Specify a 3 kW transformer that takes a 400 V resonant half-bridge, which puts 200 V on the winding, down to a 50 V output and isolates the two. It is soldered to an upright board in fan air; two in each supply, 8,000 a year.

Datum: the board's top under the core's middle; x toward the output, mm.
- Mains-side pins: x = −22, y = ±14.
- Output pins: x = 26, y = ±2.5 and ±14, in 3 mm holes.
- The core counts as part of the mains side. IEC 62368-1 here asks for 8 mm along any surface from mains to output copper.
- A live heat sink on the board opposite ends 43 above this board.
- Neighbours on this board stand 36 away toward the output and 48 toward the mains, with a screw's head, 4 high, between, 32 away. A capacitor on the board opposite comes down to 19 above this board, 27.5 away toward the mains. The board's edge is 24 to one side.

Allow 25 W of loss.

This is a bought ferrite transformer, wound 4:1:1 with reinforced insulation; what has to be settled is its outline.

The core is 30 mm long, 44 wide and 37 high. It ends at x = 15, which is 9.5 mm from the edge of the output pins' holes. A solder ring of up to 1.5 mm round each hole still leaves the 8 mm.

The winding is 46 mm long and stands out by 8 mm at each end of the core, toward the pins it feeds. It stays more than 4 mm clear of the capacitor that comes down from the board opposite.

An insulating base lifts the core 2 mm off the board. It is 56 mm long, so that it reaches past both rows of pins, and it alone touches the board across the barrier. The total height is 39 mm, 4 under the live sink opposite.

CAD program (OpenSCAD, mm):

```openscad
// Transformer. The core ends at the primary side of the board's barrier; only the
// insulating base touches the board across it. The pins are not drawn.

$fn = 96;

// the transformer's insulating base, and its rows of pins
core_lift = 2;
primary_x = -22;
secondary_x = 26;

eps = 0.01;

// box centred in x and y, standing on z = 0
module box_up(size) {
    translate([-size[0] / 2, -size[1] / 2, 0])
        cube(size);
}

module core() {
    translate([0, 0, core_lift])
        difference() {
            box_up([30, 44, 37]);
            translate([0, 0, 5])
                box_up([30 + 2 * eps, 35, 27]);
        }
}

module winding() {
    length = 46;
    width = 34;
    translate([0, 0, core_lift + 5])
        linear_extrude(height = 27)
            hull()
                for (side = [-1, 1])
                    translate([side * (length - width) / 2, 0])
                        circle(d = width);
}

module base() {
    translate([(primary_x + secondary_x) / 2, 0, 0])
        box_up([secondary_x - primary_x + 8, 34, core_lift + 5]);
}

union() {
    core();
    winding();
    base();
}
```
